A wafer spindle rises and sinks through a deck. Its lift guides it from one side only, so this part steadies it where it passes the deck, close under the wafer.

- Deck: 15 mm thick, with a plain 60 mm bore.
- Spindle housing: aluminium, 56 mm across, does not turn. It slides 50 mm at 80 mm/s.
- Play on the housing once fitted: 0.15 to 0.25 mm.
- A cup lies flat on the deck, so nothing may stand above the top face.
- Below, a 90 mm shoulder on the housing rises to 18 mm under the deck's top face.
- Side load: a 53 g wafer 0.3 mm off centre at 6,000 rpm pulls with 6 N.
- No grease; drops of solvent, developer and water may reach it.
- The upward stroke must not drag it out.
- Two spindles a machine, 30 machines a year: 60.

Without grease, the housing needs a plastic that slides dry and bears the drops: acetal copolymer, turned from rod. The homopolymer won't do, because the developer is alkaline and attacks it. The load hardly counts: even if the overhang doubles it, 12 N on 56 x 15 mm is 0.014 MPa.

The outside is 60.08 mm, pressed into the 60 mm bore. The wall is only 1.9 mm, so the squeeze passes through and closes the bore by about as much. I therefore turn the bore to 56.3 mm and expect about 56.2, which leaves 0.2 mm of play.

The bush goes in from below. A taper at its upper end, 1.5 mm long, leads it into the deck, and it ends level with the top face, so the cup lies flat. A flange 2 mm thick and 66 mm across bears on the deck's underside, and friction from the rising spindle only pulls it tighter. It ends 17 mm below the top face, 1 mm short of the housing's shoulder at full lift.

The model, in FreeCAD:

```python
"""Spindle bush. Guides the housing in the deck, close under the chuck. Its bore closes as it is pressed in."""

import FreeCAD as App
import Part
from FreeCAD import Vector

DECK_T = 15
SPINDLE_NECK = 56
SPINDLE_BUSH_D = 60

bore, seat = SPINDLE_NECK / 2 + 0.15, SPINDLE_BUSH_D / 2 + 0.04

flange = Part.makeCylinder(seat + 3, 2, Vector(0, 0, -DECK_T - 2))
body = Part.makeCylinder(seat, DECK_T - 1.5, Vector(0, 0, -DECK_T))
lead_in = Part.makeCone(seat, seat - 0.5, 1.5, Vector(0, 0, -1.5))
hole = Part.makeCylinder(bore, DECK_T + 4, Vector(0, 0, -DECK_T - 3))

result = flange.multiFuse([body, lead_in]).cut(hole).removeSplitter()
Part.show(result)
```
